A robot's forearm tube has to start at right angles to the elbow's axis. Please design the hollow corner between them; a bundle of four wires runs through it.

Datum: centre of the elbow's parting plane, z along its axis toward the elbow, x along the forearm. The forearm's parting plane is square to x, centred at x = 57, z = -40.

Both neighbours bring face teeth with flanks 30 degrees off the parting plane and 2 mm tips, 0.75 mm past it. The elbow has sixteen, from radius 25.5 to 30.5; the forearm has twelve, from 17.5 to 22.5. One tooth of each is 4 mm wide and has a 1.5 mm pin that reaches 3.5 past the plane: at radius 27.1 toward +x, and at 19.1 toward -z. Wedge clamps, 74 and 58 mm outside and 7.6 wide, grip at 30 degrees from 1.6 mm behind each plane. A flat rubber ring, 8 mm wide, is stretched over each clamp to keep splashes out; its lip presses on a flat shoulder 4 mm behind the plane.

It sees 28 N m at peak, indoors with splashes. 2,500 a year.

The shape is a quarter bend that narrows from 75.6 to 59.6 mm, following the two joints it connects. Its inside is wider than either opening, so no steel core could be withdrawn. I cast it in A356 in a gravity die round a sand core, with walls of about 4 mm. Milling such a hollow from solid would need two pieces and a seam.

Both ends are cast with 1 mm of stock and then turned to wedge rims, so that the clamps pull the teeth together. The tooth hollows are milled 0.8 mm deep. Tips stay 0.2 mm off the bottom, and the load rests on the flanks. One wider hollow at each end has a 1.8 mm hole for the pin, so the corner clamps up one way only.

The forearm's neck, radius 17.5 to 20.7, bends to only about 8 MPa at 28 N m. The weakest place is the 4 mm web behind it, which carries the load out to the wall at radius 26.5. The neck pulls on it with up to 28,000 / (π x 20.7²) = 21 N per mm, 5.8 mm from the wall, so the web bends to at most 6 x 21 x 5.8 / 4² = 46 MPa. A356 yields near 200 MPa once heat treated to T6, so the web holds about four times over. The casting needs that treatment, and the web must be free of shrinkage holes.

The model, in FreeCAD:

```python
"""Elbow counterpart."""

import math
import FreeCAD as App
import Part
from FreeCAD import Vector

ELBOW_RETURN = 93
CLAMP_RING_W = 8
CLAMP_BACK = 7.5
FLANK = 30
RIM_T = 1.6
RIM_H = 1.8
RIM_W = 5
KEY_HOLE_D = 1.8
KEY_HOLE_DEPTH = 4
FACE_GAP, TOOTH_H, HOLLOW_H, TOOTH_TIP, KEY_TOOTH_TIP = 0.3, 0.9, 0.8, 2, 4
SLOPE = math.tan(math.radians(FLANK))
WALL = 3.5
STOCK = 1

ELBOW_R, ELBOW_OUT = 38, 53
BEND_DROP, BEND_REACH, BEND_R = ELBOW_RETURN - ELBOW_OUT, 57, 30
Z_AXIS = Vector(0, 0, 1)


def polar(r, angle):
    return r * math.cos(math.radians(angle)), r * math.sin(math.radians(angle))


def turned(corners):
    """A round piece about the Z axis from the corners (r, z) of its half section."""
    points = [Vector(r, 0, z) for r, z in corners]
    return Part.Face(Part.makePolygon(points + points[:1])).revolve(Vector(), Z_AXIS, 360)


def cylinder(r, low, high):
    return Part.makeCylinder(r, high - low, Vector(0, 0, low))


def placed(shape, place):
    return shape.transformed(place.toMatrix())


def clamp_bore(r):
    return r - CLAMP_BACK - RIM_W


def clamp_rim(r, side):
    """A clamped flange from its bore, over its face and wedge, to its neck: side 1 carries the teeth, side -1 the hollows."""
    rim, face = r - CLAMP_BACK, side * FACE_GAP / 2
    return [(clamp_bore(r), face), (rim, face), (rim, side * RIM_T), (rim - RIM_H, side * (RIM_T + RIM_H * SLOPE)), (rim - RIM_H, side * CLAMP_RING_W / 2)]


def port_waste(edge, r):
    """What is turned off a cast stub to leave a clamp rim."""
    shoulder = edge[-1][1]
    return [(0, 2 * shoulder - 0.2), (edge[0][0], 2 * shoulder - 0.2), *edge, (r + 4, shoulder), (r + 4, 8), (0, 8)]


def tooth_count(r):
    return 16 if r > BEND_R else 12


def tooth_half_width(tip, z):
    return tip / 2 + (z - FACE_GAP / 2 + TOOTH_H) / SLOPE


def key_pin_r(r):
    return clamp_bore(r) + (RIM_W - RIM_H) / 2


def face_hollows(r):
    """The ring of hollows that the face teeth seat in; the wider first one takes the pin that clocks the connection."""
    low, high = -FACE_GAP / 2 - HOLLOW_H, 0
    start = clamp_bore(r) - 1
    hollows = []
    for k in range(tooth_count(r)):
        narrow, wide = (tooth_half_width(TOOTH_TIP if k else KEY_TOOTH_TIP, z) for z in (low, high))
        outline = Part.makePolygon([
            Vector(start, -narrow, low),
            Vector(start, narrow, low),
            Vector(start, wide, high),
            Vector(start, -wide, high),
            Vector(start, -narrow, low),
        ])
        hollow = Part.Face(outline).extrude(Vector(RIM_W + 2, 0, 0))
        hollows.append(hollow.rotated(Vector(), Z_AXIS, 360 * k / tooth_count(r)))
    hollows.append(Part.makeCylinder(KEY_HOLE_D / 2, KEY_HOLE_DEPTH, Vector(key_pin_r(r), 0, -KEY_HOLE_DEPTH)))
    return hollows[0].multiFuse(hollows[1:])


BEND_PORT = App.Placement(Vector(BEND_REACH, 0, -BEND_DROP), App.Rotation(Vector(0, 1, 0), 90))
BEND_ENDS = ((App.Placement(), ELBOW_R), (BEND_PORT, BEND_R))


def bend_body(inset, back):
    """A quarter bend that narrows from the elbow's end to the forearm's, and stops short of both parting planes by back."""
    sections = []
    for angle in range(0, 91, 15):
        across, down = polar(1, angle)
        centre = Vector((BEND_REACH - back) * (1 - across), 0, -back - (BEND_DROP - back) * down)
        turn = App.Rotation(Vector(across, 0, down), Vector(0, -1, 0), Vector(down, 0, -across), "ZXY")
        section = Part.Wire(Part.makeCircle(ELBOW_R - (ELBOW_R - BEND_R) * (1 - across) - 0.2 - inset))
        section.Placement = App.Placement(centre, turn)
        sections.append(section)
    return Part.makeLoft(sections, True, False, False, 8)


def bend_skin():
    skin = bend_body(0, CLAMP_RING_W / 2 - STOCK)
    for place, r in BEND_ENDS:
        skin = skin.fuse(placed(cylinder(r - CLAMP_BACK + STOCK, -CLAMP_RING_W / 2, STOCK), place))
    return skin


def bend_core():
    core = bend_body(WALL + 0.5, CLAMP_RING_W / 2 - STOCK)
    for place, r in BEND_ENDS:
        beyond = Part.makeBox(200, 200, 100, Vector(-100, -100, -CLAMP_RING_W))
        core = core.cut(placed(beyond, place))
    for place, r in BEND_ENDS:
        core = core.fuse(placed(cylinder(clamp_bore(r) - STOCK, -9, 8), place))
    return core


part = bend_skin().cut(bend_core())
for place, r in BEND_ENDS:
    part = part.cut(placed(turned(port_waste(clamp_rim(r, -1), r)), place))
    part = part.cut(placed(face_hollows(r), place))

result = part.removeSplitter()
Part.show(result)
```
